- Purpose: hold two charging contacts at the front of a mobile robot, insulated from its metal body.
- Datum: top of the base plate, and the inner face of the 2 mm front cover.
- Contacts: M5 studs with 18 mm heads, 34 mm apart and 25 mm above the plate, facing forwards. Their heads must sit just proud of the cover. Each has a 10 mm plain length before its thread, and is nutted from behind.
- The dock pushes on both with 40 N together; they carry 5 A at up to 29 V.
- The cover's lower lip, 2 mm thick, lies on the plate and reaches 10 mm inwards from the datum face. The cover slides on after the block is fitted, and moves up 1 mm when screwed. Its opening for the contacts is 69.6 × 26.6 mm, with its middle 25.5 mm above the plate once the cover is screwed.
- Fixing: two M4 threads in the plate, 64 mm apart, 26.3 mm behind the cover.
- Quantity: 50 a year.

An insulating piece with a nose, a foot and an undercut, fifty times a year, suits printing in nylon powder: PA12 insulates and needs no mould.

An upright wall, 80 × 40 mm and 9.5 mm thick, stands 0.8 mm behind the cover. Its nose, 68 × 24 mm, reaches 3.5 mm forwards through the cover and ends 0.7 mm proud. The studs thus pass through 13 mm of nylon, which puts their threads where the nuts need them. The contact heads stay 16 mm apart.

The cover's lip has to pass underneath, so the wall is cut away to 7 mm above the plate. A 14 mm high heel behind it carries the load down into a 3 mm foot.

The dock's 40 N at 25 mm height makes 1 N m. On the foot's weakest section, through the two screw holes, that is about 9 MPa, which PA12 bears easily.

The model, in CadQuery:

```python
"""Charging block. z = 0 is the top of the base plate; y points forwards from the back of the upright wall, 10.3 mm behind the cover's inner face."""

import cadquery as cq


def pair(x, y=0):
    """Two points, left and right of the middle."""
    return [(-x, y), (x, y)]


CLEARANCE = {3: 3.4, 4: 4.5, 5: 5.5, 6: 6.6}
EAR = 3
BLOCK, BLOCK_FOOT, BLOCK_NOSE, BLOCK_SCREWS = (80, 9.5, 40), 23, (68, 3.5, 24), pair(32, -16)
BLOCK_HEEL, BLOCK_RELIEF = (6, 14), (10, 7)  # the cover's lip passes under the block
CONTACT_X = 17
CONTACT_Z = 25

nose = (
    cq.Workplane("XY", origin=(0, BLOCK[1], CONTACT_Z))
    .box(*BLOCK_NOSE, centered=(True, False, True))
    .edges("|Y")
    .fillet(EAR)
)

block = (
    cq.Workplane("YZ")
    .polyline(
        [
            (-BLOCK_FOOT, 0),
            (BLOCK[1] - BLOCK_RELIEF[0], 0),
            (BLOCK[1] - BLOCK_RELIEF[0], BLOCK_RELIEF[1]),
            (BLOCK[1], BLOCK_RELIEF[1]),
            (BLOCK[1], BLOCK[2]),
            (0, BLOCK[2]),
            (0, BLOCK_HEEL[1]),
            (-BLOCK_HEEL[0], BLOCK_HEEL[1]),
            (-BLOCK_HEEL[0], EAR),
            (-BLOCK_FOOT, EAR),
        ]
    )
    .close()
    .extrude(BLOCK[0] / 2, both=True)
    .union(nose)
    .copyWorkplane(cq.Workplane("XZ"))
    .pushPoints(pair(CONTACT_X, CONTACT_Z))
    .hole(CLEARANCE[5])
    .copyWorkplane(cq.Workplane("XY", origin=(0, 0, EAR)))
    .pushPoints(BLOCK_SCREWS)
    .hole(CLEARANCE[4])
)

result = block
```
